Datum: the propeller shaft's axis; z = 0 on the dry face of a boat's hull wall, positive toward the water.

- Carries a motor, a shaft seal and a stern tube as one unit, and seals the hull's opening.
- Wall: 3 thick, with a 13.4 hole and three 3.4 screw holes at radius 13.5 (90°, 210°, 330°). M3 screws come from the wet side.
- Stern tube: 9 outside, with an end bush whose collar rests at z -3.
- Shaft: 4 mm, with a lip seal 4 x 11 x 4 on the dry side of the tube.
- Motor plate: at z -32.5, 2 thick, with three 4.5 holes at radius 18.5 (30°, 150°, 270°). A coupling 15 across turns in between.
- Loads: 0.07 N m peak and about 3.5 N of thrust.
- Fresh water; 8,000 a year.

Motor, seal and tube must share one axis, so a single moulding holds all three. The forces are small: 0.07 N m is 1.3 N at each of three posts. Stiffness is what counts, hence glass-filled nylon, with six ribs behind a disc 48 across and 3.4 thick.

Water can creep in along the screws and the central hole. I therefore set the face O-ring, 38 x 2, outside all of them, in a groove 1.5 deep that squeezes it by a quarter. The holes for the M3 inserts are blind.

A nose 14 long supports the tube, with a slightly tapered bore for adhesive. Behind it is the lip seal's pocket. The posts run back past the coupling and end in 4.4 mm spigots that centre the motor plate, so the screws only clamp it.

CAD program (build123d, mm):

```python
"""Drive flange. Carries the stern tube, the lip seal and, on three posts, the motor."""

import math
from build123d import *

PILOT = 2.3
BOSS = 7
FLANGE_D, FLANGE_T, NOSE_D, NOSE_L = 48, 3.4, 13, 14
FLANGE_SCREW_R = 13.5
POST_R = 18.5
POST_ANGLE = 30
POST_Z = -32.5
PLATE_HOLE = 4.5
SPIGOT_H = 1.6
LEAD_IN = 0.3
TUBE_D = 9
TUBE_SEAT = -3
CUT = Mode.SUBTRACT


def discs(spots, d, z=0):
    with BuildSketch(Plane.XY.offset(z)) as sketch:
        with Locations(*[tuple(s)[:2] for s in spots]):
            Circle(d / 2)
    return sketch.sketch


def panels(spots, w, l, r=0, z=0):
    with BuildSketch(Plane.XY.offset(z)) as sketch:
        with Locations(*[tuple(s)[:2] for s in spots]):
            RectangleRounded(w, l, r) if r else Rectangle(w, l)
    return sketch.sketch


def panel(x0, x1, y0, y1, r=0, z=0):
    return panels([((x0 + x1) / 2, (y0 + y1) / 2)], abs(x1 - x0), abs(y1 - y0), r, z)


def outline(corners, plane=Plane.XY, grow=0):
    with BuildSketch(plane) as sketch:
        Polygon(*corners, align=None)
        if grow:
            offset(amount=grow, kind=Kind.INTERSECTION)
    return sketch.sketch


def drafted(sketch, wide, narrow, draft=1):
    """The sketch at the height wide, drawn with draft to the height narrow."""
    with BuildPart() as feature:
        extrude(sketch, abs(narrow - wide), taper=draft)
    return Pos(0, 0, wide) * (feature.part if narrow > wide else feature.part.mirror(Plane.XY))


def bores(spots, d, z0, z1):
    with BuildPart() as feature:
        extrude(discs(spots, d, z0), z1 - z0)
    return feature.part


def turned(corners):
    """A body of revolution about z from its (radius, z) corners."""
    with BuildPart() as feature:
        revolve(outline(corners, Plane.XZ), Axis.Z)
    return feature.part


def around(r, start, count=3):
    return [(r * math.cos(a), r * math.sin(a)) for a in (math.radians(start + 360 * k / count) for k in range(count))]


ORIGIN = [(0, 0)]
FLANGE_SCREWS, POSTS = around(FLANGE_SCREW_R, 90), around(POST_R, POST_ANGLE)

hub, seat = TUBE_SEAT - 6.6, TUBE_D / 2 + 0.03
with BuildPart() as flange:
    add(drafted(discs(ORIGIN, FLANGE_D), 0, -FLANGE_T))
    add(drafted(discs(ORIGIN, NOSE_D), 0, NOSE_L, 0.6))
    add(drafted(discs(ORIGIN, 15.6), -1, hub))
    add(drafted(discs(FLANGE_SCREWS, 8.4), -1, hub + 0.6))
    add(drafted(discs(POSTS, BOSS), -1, POST_Z, 0.5))
    add(bores(POSTS, PLATE_HOLE - 0.1, POST_Z - SPIGOT_H, POST_Z))
    for k in range(6):
        add(Rot(0, 0, 30 + 60 * k) * drafted(panel(6, FLANGE_D / 2 - 1, -0.9, 0.9), -1, hub + 1.6))
    add(turned([(0, TUBE_SEAT), (seat, TUBE_SEAT), (seat, 0), (seat + 0.13, NOSE_L - LEAD_IN), (seat + 0.4, NOSE_L), (0, NOSE_L)]), mode=CUT)
    add(turned([(0, TUBE_SEAT + 1), (2.5, TUBE_SEAT + 1), (2.5, TUBE_SEAT - 2), (5.5, TUBE_SEAT - 2), (5.5, hub + 0.5), (5.8, hub), (0, hub)]), mode=CUT)  # lip seal 4 x 11 x 4
    add(turned([(18.7, 1), (21.4, 1), (21.4, -1.5), (18.7, -1.5)]), mode=CUT)  # O-ring 38 x 2
    add(bores(FLANGE_SCREWS, 4, -7, 0), mode=CUT)
    add(drafted(discs(POSTS, PILOT + 0.1), POST_Z - SPIGOT_H, -FLANGE_T - 4.4, 0.5), mode=CUT)

result = flange.part
```
